- Frames the small camera that looks out of a toy drone's round pod, and fills the gap round it.
- Datum: the pod's vertical axis; distances run forward from it, along the camera's line of sight.
- Pod: two shells 1 mm thick, outside radius 26.9, which close on each other at the camera's mid-height. Seen from the side, their outside curves inward from there on an ellipse, with half axes of 10.9 and 7.65 below and 12.9 and 8.2 above. Together they leave an oval window 8.9 wide and 6.9 high.
- Camera: its body, 6 × 6, is backed by the lower shell and has its front face at 24.1. Its round nose, 4.9 across, reaches 26.1, the glass in it 26.15, and the view must stay clear.
- The pod gets bumped and set down on its side, so the glass must not touch.
- Must not fall out or be pushed in; the shells are closed over it last.
- 100,000 a year.

The shells close at the camera's mid-height, so they can trap the bezel without glue or screws. Two ears, 10.8 mm over their ends and 2 mm high, lie behind the shells and keep it from falling out. The camera's front face, directly behind, keeps it from being pushed in.

The oval is 8.8 × 6.8 mm, 0.05 mm clear of the window all round. Its front follows the curve of the pod and stands 0.3 mm proud of it. Round the opening, the rim reaches furthest at its two sides, to 26.9 mm. The camera's glass bulges out of its nose to 26.15 mm, so the rim touches a table 0.8 mm before the glass does.

The 5.0 mm bore centres the nose. In front of it the bezel is hollowed 1.6 mm below the pod's surface, with walls that open outward to a thin rim, so it does not cut into the picture.

It is moulded in ABS, as a small piece with curved faces and no loads to speak of.

The part in CadQuery (millimetres):

```python
"""Camera bezel."""

import math
import cadquery as cq

POD_R, POD_SEAM_Z = 26.9, 9.1
BELLY_R = 16
BELLY_Z = 1.45
BEZEL, BEZEL_BACK, BEZEL_RIM, BEZEL_PROUD, BEZEL_DEPTH, BEZEL_EAR = (8.8, 6.8), 24.1, 0.6, 0.3, 1.6, (10.8, 2, 1.1)
CAMERA_D = 4.9


def rim_band(proud, height, back):
    """A ring that follows the pod's rim, that far proud of it, with z = 0 at the seam."""
    drop = (POD_R - BELLY_R) * (1 - math.sqrt(1 - (height / 2 / (POD_SEAM_Z - BELLY_Z)) ** 2))
    return (
        cq.Workplane("XZ")
        .moveTo(POD_R + proud - drop, -height / 2)
        .threePointArc((POD_R + proud, 0), (POD_R + proud - drop, height / 2))
        .lineTo(back, height / 2)
        .lineTo(back, -height / 2)
        .close()
        .revolve(360, (0, 0, 0), (0, 1, 0))
        .rotate((0, 0, 0), (0, 0, 1), 180)
    )


def make_bezel():
    back = cq.Workplane("YZ", origin=(BEZEL_BACK, 0, 0))
    body = back.ellipse(BEZEL[0] / 2, BEZEL[1] / 2).extrude(5)
    body = body.intersect(rim_band(BEZEL_PROUD, BEZEL[1] + 1, BEZEL_BACK - 2))
    ears = back.rect(*BEZEL_EAR[:2]).extrude(BEZEL_EAR[2])  # ears behind the shells
    flare = (
        cq.Workplane("YZ", origin=(POD_R - BEZEL_DEPTH, 0, 0))
        .ellipse(BEZEL[0] / 2 - BEZEL_RIM - 0.6, BEZEL[1] / 2 - BEZEL_RIM - 0.2)
        .workplane(offset=BEZEL_DEPTH + 0.5)
        .ellipse(BEZEL[0] / 2 - BEZEL_RIM + 0.1, BEZEL[1] / 2 - BEZEL_RIM + 0.1)
        .loft(ruled=True)
    )
    bore = back.circle(CAMERA_D / 2 + 0.05).extrude(5)
    return body.union(ears).cut(flare).cut(bore)


result = make_bezel()
```
